A palletizing robot stands on a square box, 570 mm outside, that holds its slewing bearing's plate 230 mm above a 15 mm foot plate. This part is one upright side of the box, between that foot and a 20 mm top plate; at each corner one wall butts against the inner face of the next. It carries its share of 6 kN of weight, a tilting moment of 3 kN m and a slewing torque of 2 kN m. A supply plug with a 56 mm coupling nut must pass through the side, its axis on the middle of the box and 103 mm above the foot. The other sides made to this drawing let a thin switch lead in or stay spare. The hall is dusty, hands reach through the opening, and 180 walls are needed a year.

The wall has to be a stiff, square upright that can be welded all round, with one opening. I cut it by laser from 10 mm S235, 560 x 230 mm. The length is the box's 570 less one wall thickness, so four walls close the square with each butting on the next.

Strength does not set the thickness. The tilt puts about 3,000 / 0.56 = 5.4 kN into one side, and across the opening 470 x 10 mm remains: little more than 1 MPa. The 10 mm gives the fillet welds a good edge and the bearing's plate a stiff support.

The opening is 90 mm wide, centred 110 mm above the foot. The plug sits 7 mm below that centre, which still leaves 10 mm round its nut at the tightest point. Both rims of the hole, and the outer edge at the box's corner, get a 0.5 mm chamfer because hands and leads touch them. The remaining edges disappear into welds.

CAD program (OpenSCAD, mm):

```openscad
// Base wall, drawn lying on its inner face: y is the height above the foot, and x = 0 is the middle of the box.

$fn = 180;

PLATE_BREAK = 0.5;
BOX_W = 570;
BOX_H = 230;
BOX_T = 10;
BOX_HOLE_D = 90;
BOX_HOLE_Z = 110;

eps = 0.01;

// Each of the four walls butts on the next.
// The outer edge at the box's corner is chamfered.
module wall() {
    left = -BOX_W / 2;
    right = BOX_W / 2 - BOX_T;

    translate([0, BOX_H, 0])
        rotate([90, 0, 0])
            linear_extrude(height = BOX_H)
                polygon([
                    [left, 0],
                    [right, 0],
                    [right, BOX_T],
                    [left + PLATE_BREAK, BOX_T],
                    [left, BOX_T - PLATE_BREAK]
                ]);
}

// A round opening through the wall, with both edges chamfered.
module opening(diameter) {
    r = diameter / 2;

    rotate_extrude()
        polygon([
            [0, -eps],
            [r + PLATE_BREAK + eps, -eps],
            [r, PLATE_BREAK],
            [r, BOX_T - PLATE_BREAK],
            [r + PLATE_BREAK + eps, BOX_T + eps],
            [0, BOX_T + eps]
        ]);
}

difference() {
    wall();
    translate([0, BOX_HOLE_Z, 0])
        opening(BOX_HOLE_D);
}
```
